A waiter robot's base needs a floor for its electronics, which also takes the thrust of the two suspension springs. Datum: the middle of the wheel axle, x to the left, y to the rear.

- Pillars, M8: (±170, ±96), clamped from above and below.
- Spring guide rods, M6: (±133, 63). Each spring pushes up with 38 N, and a bump with about 140 N.
- Main board, centre (−50, 112): M3 at ±65.5 by ±45.5, and at 0, ±32 from that centre.
- Two driver boards, centres (±115, 0): M3 at ±33.5 both ways.
- Terminal rail, M4: (46, 109) and (126, 109).
- Cable passages for 25 mm bushings: (0, −70), (±58, −22), (0, 184), (100, 161).

The boards stand 5 mm clear of the floor's top and are screwed from above only. The skirt is lowered over the finished base, and its lowest ring has a bore of 424 mm. Light weight is welcome. 200 a year, indoors.

Everything here is a hole pattern in one plane, which suits a flat laser-cut plate. I take 3 mm S235, painted. It is thick enough for clinch standoffs, so the 14 board screws need no nuts below.

The outline is a 208 mm radius, which passes the skirt's ring with 4 mm to spare. It is cut off 15 mm beyond the pillars at the front and the sides. At the back it stays round, to carry the main board, the rail and the rear cable passages.

The springs push about 50 mm from the rear pillars, so their load has a short way to go and the plate needs no ribs.

Three windows, one of 70 × 88 mm and two of 120 × 44 mm, take out 0.39 kg where nothing is mounted. The pillar holes are 9 mm, the guide rods' 6.6 mm and the standoffs' 4.2 mm; the last are drilled after cutting, as clinching needs a true hole.

CAD program (FreeCAD, mm):

```python
"""Middle deck. x and y run from the middle of the wheel axle; z = 0 is the deck's underside, 155 mm above it."""

import FreeCAD as App
import Part
from FreeCAD import Vector

SIDES = (1, -1)  # left, right
CORNERS = [(sx, sy) for sx in SIDES for sy in (-1, 1)]
CLEAR = {3: 3.4, 4: 4.5, 5: 5.5, 6: 6.6, 8: 9}  # clearance holes, ISO 273 medium
CLINCH_HOLE = 4.2
DECK_T = 3
DECK_R = 208
PILLAR_X = 170
PILLAR_Y = 96
DECK_EDGE, DECK_WINDOWS = 15, [(0, 4, 70, 88), (88, -72, 120, 44), (-88, -72, 120, 44)]  # beyond the pillars; x, y, width and depth of what lightens the middle deck
MAIN_BOARD = (140, 100)
MAIN_AT = (-50, 112)
DRIVER_BOARD = (76, 76)
DRIVER_AT = (115, 0)
BOARD_EDGE = 4.5
RAIL_X = 86
RAIL_Y = 109
RAIL_SCREW_X = 40
BUSHING_D = 25
DECK_PORTS = {"sensors": (0, -70), "left": (58, -22), "right": (-58, -22), "battery": (0, 184), "charge": (100, 161)}
SPRING_X = 133
SPRING_Y = 63


def grid(w, h, x=0, y=0):
    return [(x + sx * w / 2, y + sy * h / 2) for sx, sy in CORNERS]


def board_holes(size, x=0, y=0):
    return grid(size[0] - 2 * BOARD_EDGE, size[1] - 2 * BOARD_EDGE, x, y)


PILLARS = grid(2 * PILLAR_X, 2 * PILLAR_Y)
MAIN_HOLES = board_holes(MAIN_BOARD) + [(0, s * MAIN_BOARD[1] * 0.32) for s in SIDES]
BOARD_POSTS = [(MAIN_AT[0] + x, MAIN_AT[1] + y) for x, y in MAIN_HOLES] + [p for s in SIDES for p in board_holes(DRIVER_BOARD, s * DRIVER_AT[0], DRIVER_AT[1])]
RAIL_HOLES = [(RAIL_X + s * RAIL_SCREW_X, RAIL_Y) for s in SIDES]
SPRINGS = [(s * SPRING_X, SPRING_Y) for s in SIDES]


def holes(points, d):
    """Round holes, as cylinders to take from the deck."""
    return [Part.makeCylinder(d / 2, DECK_T, Vector(x, y, 0)) for x, y in points]


def round_corners(plate, r):
    """Fillet the upright edges of a plate."""
    return plate.makeFillet(r, [e for e in plate.Edges if e.BoundBox.ZLength > DECK_T / 2])


outline = Part.makeCylinder(DECK_R, DECK_T).common(
    Part.makeBox(2 * (PILLAR_X + DECK_EDGE), 2 * DECK_R, DECK_T, Vector(-PILLAR_X - DECK_EDGE, -PILLAR_Y - DECK_EDGE, 0))
)
deck = round_corners(outline, 10)

cuts = []
for x, y, width, depth in DECK_WINDOWS:
    window = Part.makeBox(width, depth, DECK_T, Vector(x - width / 2, y - depth / 2, 0))
    cuts.append(round_corners(window, 10))
for points, d in ((PILLARS, CLEAR[8]), (DECK_PORTS.values(), BUSHING_D), (SPRINGS, CLEAR[6]), (BOARD_POSTS, CLINCH_HOLE), (RAIL_HOLES, CLEAR[4])):
    cuts += holes(points, d)

result = deck.cut(cuts)
Part.show(result)
```
